- The lid closes a drone's battery pack and carries it on the aircraft's rails.
- Datum: front end of the pack, on the centreline, at the joint between case and lid.
- Case: 32.4 mm wide, 74.6 mm long, walls 0.95 mm. The cells in it end 0.55 mm below the datum, and need that room to swell.
- Rails: guide walls 35.7 mm apart and 1 mm thick, ending 72.2 mm aft. Lips on them come in to 32.9 mm apart, their tops level with the datum. A ceiling lies 1.35 mm above.
- The pack slides in forward; a wall 0.3 mm ahead of the datum stops the lid's front edge. A sprung latch, 1.4 to 7.4 mm left of centre, drops behind its rear edge and reaches to 0.2 mm above the datum.
- A socket of 12 × 6 mm rises through the lid, centred 5.4 mm right and 70.2 mm aft.
- A pack offered back to front must not go in.
- The pack weighs 50 g; full thrust is 1.8 g, so 0.9 N hangs on the lips.
- It must resist fire from a failed cell. 100,000 a year.

The lid does the work of a slide, so it is wider than the case. At 35.2 mm it overhangs by 1.4 mm each side, and 1.15 mm of that lies on the lips. It is 1.1 mm thick, which leaves 0.25 mm of play under the ceiling, the same as at each guide wall. The 0.9 N of pack load is small for flanges this short.

At the rear it widens to 37.7 mm over the last 1.9 mm. These shoulders stay 0.5 mm behind the guide walls when the pack is home. Offered back to front, they hit the ends of the walls and the pack stops.

The latch bears on the plain rear edge. The socket's hole has 0.1 mm of gap all round. Tongues 0.5 mm deep fit inside the case and locate the lid while adhesive cures; the rear one sits to the left, clear of the socket.

A flat plate in PC-ABS V0 injection moulds simply. The grade is one rated V0 at 0.95 mm or less, as the lid is that thin over its recess; some are rated only at 1.5 mm. V0 means that the plastic goes out within 10 s once a small burner is taken away. It doesn't mean that the lid resists a failed cell, whose gas burns at well over 600 °C, while PC-ABS softens near 100 °C.

So the plastic alone would miss the fire need. A mica sheet of 28 × 70 mm, 0.15 mm thick with its adhesive, covers the underside between the tongues and is cut out for the socket. It lies flush in a recess 0.15 mm deep, so the cells keep their 0.55 mm to swell. The mica keeps flame off the plastic but slows the heat little, and a rim just over 1 mm wide, where the tongues are, stays bare. The gas needs a way out too. A failed cell gives off more than a litre, and the bonded case is shut but for the gap round the socket, which leads into the aircraft. So that gap is filled with silicone sealant, wiped flush with the lid's top, and the case's designer is asked for a slot in each side wall, 3 mm long and 7 mm high, below the rails and beside the cells' rear ends, closed only by thin tape. Whether the lid then holds stays open until a cell has been set off in a finished pack.

The model, in FreeCAD, of the moulding without its mica and sealant:

```python
"""Battery lid. Its flanges ride on the rails. Its shoulders stop a pack that is offered back to front.

Drawn in its place on the aircraft: X to the left, Y aft, Z up. The brief's datum is at (0, -17.6, 12.15).
"""

import FreeCAD as App
import Part
from FreeCAD import Vector

WALL = 1.0
DUCT_Z = 14.5
CONTACT_X = -5.4
CONTACT_Y = 52
CONTACT_SIZE = (12, 6)
SOCKET_Y = CONTACT_Y + 0.6
SEAT_Z, SEAT_Y = DUCT_Z - WALL, (-15, 54.6)
SLIDE_PLAY = 0.25
PACK_Y, PACK_Z, PACK_X, PACK_WALL, PACK_FLANGE = (-17.6, 57), (1.05, SEAT_Z - SLIDE_PLAY), 16.2, 0.95, 17.6
PACK_LID, SEAT_X = 1.1, PACK_FLANGE + SLIDE_PLAY + WALL
MICA_T, MICA_INSET = 0.15, PACK_WALL + 0.6 + WALL / 2  # with its adhesive; from the case's outside to the tongues' inner faces


def mirrored(places):
    return [(side * x, y) for side in (1, -1) for x, y in places]


def block(x, y, z, length, width, height, radius=0):
    """A box centred on x and y that stands on z, with its upright edges rounded."""
    box = Part.makeBox(length, width, height, Vector(x - length / 2, y - width / 2, z))
    if radius:
        box = box.makeFillet(radius, [e for e in box.Edges if e.BoundBox.ZLength > height / 2])
    return box


(y0, y1), top = PACK_Y, PACK_Z[1]
mid_y, bottom = (y0 + y1) / 2, top - PACK_LID

lid = block(0, mid_y, bottom, 2 * PACK_FLANGE, y1 - y0, PACK_LID, 2.5)
shoulder = y1 - SEAT_Y[1] - 0.5
lid = lid.fuse(block(0, y1 - shoulder / 2, bottom, 2 * SEAT_X, shoulder, PACK_LID, 0.4)).removeSplitter()
lid = lid.cut(block(CONTACT_X, SOCKET_Y, bottom, CONTACT_SIZE[0] + 0.2, CONTACT_SIZE[1] + 0.2, PACK_LID, 0.3))

# the recess for the mica sheet, which keeps a failed cell's flame off the lid
lid = lid.cut(block(0, mid_y, bottom, 2 * (PACK_X - MICA_INSET), y1 - y0 - 2 * MICA_INSET, MICA_T))

# tongues set it in the case while the bond cures
tongues = [block(x, y, bottom - 0.5, WALL, 60, 0.5) for x, y in mirrored([(PACK_X - PACK_WALL - 0.6, mid_y)])]
tongues += [block(x, y, bottom - 0.5, 7, WALL, 0.5) for x, y in [(0, y0 + PACK_WALL + 0.6), (6.5, y1 - PACK_WALL - 0.6)]]

result = lid.multiFuse(tongues).removeSplitter()
Part.show(result)
```
